A small classroom robot car drives on two rubber tyres, and this part carries one of them on its gearmotor. All positions are measured outward from the gearbox face. The steel shaft is 3 mm across and ends at 10 mm; from 1.3 mm on it has a flat that leaves 2.5 mm. A 4 mm bush reaches 1 mm out, and the edge of the chassis reaches 0.5 mm. The tyre is 8.6 mm wide with its middle at 6.5 mm. Its bore is 35.1 mm as moulded, with a channel 0.8 mm deep that narrows from 3.2 to 2.4 mm. The motor stalls at 0.07 N m, and a leaning child puts up to 43 N on the tyre. The part must go on by a push, run without wobble and be light. We need 100,000 a year.

At 100,000 a year a two-plate mould pays, and ABS is stiff enough. The rim is 36 mm, so it stretches the tyre by 0.9 mm, or 2.6 %. A ridge 0.8 mm high fills the tyre's channel and stops it walking off; the mould parts on the crest of that ridge. The rim is 10.5 mm wide and starts 1.5 mm from the gearbox, 1 mm clear of the chassis edge.

The D-bore is 8.5 mm deep, so the shaft stops on its floor. A plain press fit would need a tight bore. Instead the bore has 0.1 mm of play and four sharp ribs, which the shaft crushes by 0.2 mm across. A 1.7 mm vent lets the air out.

Six spokes 1.5 mm wide and 5.2 mm deep carry the rim and keep the mass down. Round bosses of two sizes sit on them, tied to the rim by forked ribs. The windows have 1 degree of draft and come from the core, so no slides are needed.

CAD program (build123d, mm):

```python
"""Hub. z = 0 is its inner end, 1.5 mm out from the gearbox face, and +z points outward. HUB_X and MOTOR_X are measured from the middle of the car."""

from math import radians, tan
from build123d import *

DRAFT, BLEND = 1, 0.3
SLOPE = tan(radians(DRAFT))
UP = (Align.CENTER, Align.CENTER, Align.MIN)
SIDES = (1, -1)  # the two halves of the bore, whose crush ribs mirror each other
HUB_D, HUB_W, HUB_X, HUB_MID, RIM_WALL = 36, 10.5, 30, 5, 1.2
RIDGE_H, RIDGE_W = 0.8, 2.4  # keeps the tyre on
WEB_FROM, WEB_TO, WINDOW_R, WINDOW_CORNER, SPOKE_W = 4.6, 9.8, 16.2, 0.6, 1.5
BOSS_CIRCLE_R, BIG_BOSS_D, BIG_HOLE_D, SMALL_BOSS_D, SMALL_HOLE_D = 10, 7.4, 4.8, 4.8, 2
BIG_FORK, SMALL_FORK = 44, 34  # half angles of the ribs that tie the bosses to the rim
NAVE_D, NAVE_SHANK_D, VENT_D = 8, 6, 1.7
BORE_PLAY, HUB_GRIP, CRUSH_W, CRUSH_ANGLE = 0.1, 0.2, 0.25, 130  # four sharp crush ribs grip the shaft by 0.2 across, and give before the nave does
MOTOR_X = 28.5
SHAFT_D = 3
SHAFT_FLAT = 2.5
SHAFT_L = 10


def hub_windows():
    """The openings between the six spokes, their bosses and the forks to the rim."""
    with BuildSketch() as windows:
        Circle(WINDOW_R)
        Circle(NAVE_D / 2, mode=Mode.SUBTRACT)
        with PolarLocations(BOSS_CIRCLE_R / 2, 6):
            Rectangle(BOSS_CIRCLE_R, SPOKE_W, mode=Mode.SUBTRACT)
        for start, boss_d, fork in ((0, BIG_BOSS_D, BIG_FORK), (60, SMALL_BOSS_D, SMALL_FORK)):
            with PolarLocations(BOSS_CIRCLE_R, 3, start):
                Circle(boss_d / 2, mode=Mode.SUBTRACT)
                with Locations(Rot(0, 0, fork), Rot(0, 0, -fork)):
                    Rectangle(BOSS_CIRCLE_R, SPOKE_W, align=(Align.MIN, Align.CENTER), mode=Mode.SUBTRACT)
        fillet(windows.vertices(), WINDOW_CORNER)
        for start, hole_d in ((0, BIG_HOLE_D), (60, SMALL_HOLE_D)):
            with PolarLocations(BOSS_CIRCLE_R, 3, start):
                Circle(hole_d / 2)
    return windows.sketch


def hub_bore():
    flat, tip, root = SHAFT_FLAT - SHAFT_D / 2, -HUB_GRIP / 2, BORE_PLAY + HUB_GRIP / 2
    with BuildSketch() as section:
        Circle((SHAFT_D + BORE_PLAY) / 2)
        with Locations((flat + BORE_PLAY / 2, 0)):
            Rectangle(SHAFT_D, SHAFT_D, align=(Align.MIN, Align.CENTER), mode=Mode.SUBTRACT)
        # Each rib is CRUSH_W wide at the bore's wall, half way from its tip to its root
        with Locations(*[at for s in SIDES for at in (Rot(0, 0, s * CRUSH_ANGLE) * Pos(SHAFT_D / 2, 0), Pos(flat, s * SHAFT_D / 4))]):
            Polygon((tip, 0), (root, -CRUSH_W), (root, CRUSH_W), align=None, mode=Mode.SUBTRACT)
    return section.sketch


r, inner, lead_in = HUB_D / 2, HUB_D / 2 - RIM_WALL, 0.4
bore_depth = MOTOR_X + SHAFT_L - HUB_X
with BuildPart() as hub:
    with BuildSketch(Plane.XZ) as section:
        Polygon((0, 0), (NAVE_SHANK_D / 2, 0), (NAVE_SHANK_D / 2 + WEB_FROM * SLOPE, WEB_FROM), (inner - WEB_FROM * SLOPE, WEB_FROM), (inner, 0),
                (r - HUB_MID * SLOPE, 0), (r, HUB_MID - RIDGE_W / 2 - RIDGE_H / 2), (r + RIDGE_H, HUB_MID - RIDGE_W / 2), (r + RIDGE_H + RIDGE_W / 2 * SLOPE, HUB_MID),
                (r + RIDGE_H, HUB_MID + RIDGE_W / 2), (r, HUB_MID + RIDGE_W / 2 + RIDGE_H / 2), (r - HUB_MID * SLOPE, HUB_W),
                (inner, HUB_W), (inner - 0.1, WEB_TO), (0, WEB_TO), align=None)
        fillet([v for v in section.vertices() if v.X > r - 0.5 and abs(v.Y - HUB_MID) > HUB_MID - 0.1], BLEND)
        fillet([v for v in section.vertices() if v.X > 0 and min(abs(v.Y - WEB_FROM), abs(v.Y - WEB_TO)) < 0.01], BLEND)
    revolve(axis=Axis.Z)
    for window in hub_windows().faces():
        with BuildPart(mode=Mode.SUBTRACT) as core:
            extrude(Plane.XY.offset(WEB_FROM) * window, WEB_TO - WEB_FROM)
            draft(core.faces().filter_by(Plane.XY, reverse=True), Plane.XY.offset(WEB_FROM), DRAFT)
    # D-bore for the N20 shaft, 3 mm with a 2.5 mm flat; the shaft stops on its floor
    extrude(hub_bore(), bore_depth, mode=Mode.SUBTRACT)
    Cone(SHAFT_D / 2 + lead_in, SHAFT_D / 2 - 2 * lead_in, 3 * lead_in, align=UP, mode=Mode.SUBTRACT)
    Cylinder(VENT_D / 2, HUB_W, align=UP, mode=Mode.SUBTRACT)

result = hub.part
```
